- Give the evaporator of a laboratory refrigerator its surface: they take heat from air that a fan drives through from front to rear.
- Datum: the underside of the evaporator's feet, at its centre.
- Tubes: eight straight runs of copper from side to side, expanded to 10 mm after assembly. They lie 20 mm in front of and behind the centre, at heights of 24, 64, 104 and 144 mm.
- End plates stand 399 mm apart.
- Defrost heater: a rod 8 mm thick and 380 mm long, 38 mm in front of the centre, 16 mm up. It must go in from the front without fixings.
- Temperature probe: 6 mm thick, pushed in from one end on the centre line, 124 mm up.
- Free height: from 3 to 165 mm. Depth: 120 mm.
- Up to 0.5 kg of frost gathers before a defrost, and air must still pass.
- 1,500 sets a year.

I use 115 flat plates of pure aluminium, 80 x 160 x 0.2 mm, at 3.5 mm pitch. One stamping tool makes them all: the outline, the holes and the drawn collars that space the plates and sheathe the tubes. The last plate of each set then has its collars cut off flush, as they would hold the end plate 3.3 mm away.

- **Surface:** 115 x 2 x 0.012 = 2.8 m².
- **Pitch:** the gaps are 3.3 mm. Taking frost at 200 kg/m³, 0.5 kg lies 0.5 / (2.8 x 200) = 0.9 mm thick on each face. About 1.5 mm stays open for air.
- **Tube holes:** eight, 9.94 mm. Expanding the tubes presses them into the collars, and heat passes without solder.
- **Heater notch:** a round 8 mm notch whose centre lies 2 mm inside the front edge. Its mouth is only 6.9 mm wide, so the rod snaps in and stays, touching the fins along its length.
- **Probe hole:** 5.94 mm, a light press on the 6 mm probe, which thus reads the fins' temperature.
- **Height:** the plates stand from 4 to 164 mm, 1 mm clear above and below.

The model, in CadQuery:

```python
"""Evaporator fins. From the brief's datum x runs to the rear and y up; z runs along the tubes, from the outer face of the first plate."""

import cadquery as cq

COIL_PITCH = 40
COIL_TUBE = 10
FIN = (80, 160)
FIN_T = 0.2
FIN_Z = 4
COIL_HOLE = COIL_TUBE - 0.06  # the tubes are expanded into it
LEVELS = [FIN_Z + COIL_PITCH * (level + 0.5) for level in range(4)]
EVAP_L = 399
EVAP_PITCH = 3.5
HEATER_D = 8
HEATER_AT = (2 - FIN[0] / 2, 16)
PROBE_HOLE = 5.94
PROBE_Z = (LEVELS[2] + LEVELS[3]) / 2
SIDES = (-1, 1)
TUBE_HOLES = [(side * COIL_PITCH / 2, z) for z in LEVELS for side in SIDES]

length = EVAP_L
pitch = EVAP_PITCH

heater = cq.Workplane("XY").center(*HEATER_AT).circle(HEATER_D / 2).extrude(FIN_T)
plate = (
    cq.Workplane("XY")
    .center(0, FIN_Z + FIN[1] / 2)
    .rect(*FIN)
    .extrude(FIN_T)
    .cut(heater)
)
plates = (
    cq.Workplane("XY")
    .pushPoints([(0, 0, k * pitch) for k in range(round(length / pitch) + 1)])
    .eachpoint(lambda loc: plate.solids().val().moved(loc))
)

coil_holes = (
    cq.Workplane("XY")
    .pushPoints(TUBE_HOLES)
    .circle(COIL_HOLE / 2)
    .extrude(length + FIN_T)
    .pushPoints([(0, PROBE_Z)])
    .circle(PROBE_HOLE / 2)
    .extrude(length + FIN_T)
)

result = (
    cq.Workplane("XY")
    .pushPoints(TUBE_HOLES)
    .circle(COIL_HOLE / 2 + FIN_T)
    .extrude(length + FIN_T)
    .union(plates)
    .cut(coil_holes)
)
```
